Please design the horizontal member that joins the two uprights of a small table-top solar tracker. One end sits in a bought PVC tee on the post, the other in a bought PVC elbow.

- Both sockets suit 1 inch pipe: 33.7 mm at the mouth, tapering to 33.45 mm at the stop, 22 mm deep.
- Each stop lies 20 mm from its fitting's centre, and the uprights stand on those centres.
- The uprights' axes should be 235 to 250 mm apart.
- Five wires of 1.2 mm run inside from end to end and are pulled through after the frame is joined.

People lift the whole tracker, 1.45 kg, by the middle of this member. It is used indoors. Quantity: 20 a year.

The sockets call for 1 inch PVC pipe, 33.4 mm outside. Schedule 40, the common kind, has a 3.4 mm wall. PVC also welds to the fittings with solvent, so no fasteners cross the bore.

Sawn to 203 mm, the pipe puts the uprights 203 + 2 x 20 = 243 mm apart.

Lifting is the worst load. 14.2 N at about 122 mm from the tee's centre gives 1,730 N mm, and the pipe's section modulus is 2,190 mm³, so the stress is 0.8 MPa. The wall is far stronger than it needs to be; it comes with schedule 40 pipe, since the sockets fix only the outside.

Both ends are faced and get a 1 mm outer bevel, which leads them into the tapered sockets. A 0.3 mm inner bevel takes off the burr that would scrape the wires as they are drawn through the 26.6 mm bore.

CAD program (build123d, mm):

```python
"""Crossbar, drawn standing: its axis is z, and z = 0 is the end that meets one fitting's stop."""

from build123d import *

PIPE_D, PIPE_WALL = 33.4, 3.4
PIPE_BORE = PIPE_D - 2 * PIPE_WALL
LONG_PIPE = 203
PIPE_BEVEL, PIPE_DEBURR = 1, 0.3
length = LONG_PIPE
top_bevel = PIPE_BEVEL

with BuildPart() as tube:
    with BuildSketch():
        Circle(PIPE_D / 2)
        Circle(PIPE_BORE / 2, mode=Mode.SUBTRACT)
    extrude(amount=length)
    for end, bevel in ((0, PIPE_BEVEL), (-1, top_bevel)):
        chamfer(tube.edges().filter_by(GeomType.CIRCLE).group_by(Axis.Z)[end].sort_by(SortBy.RADIUS)[-1], bevel)
        chamfer(tube.edges().filter_by(GeomType.CIRCLE).group_by(Axis.Z)[end].sort_by(SortBy.RADIUS)[0], PIPE_DEBURR)

result = tube.part
```
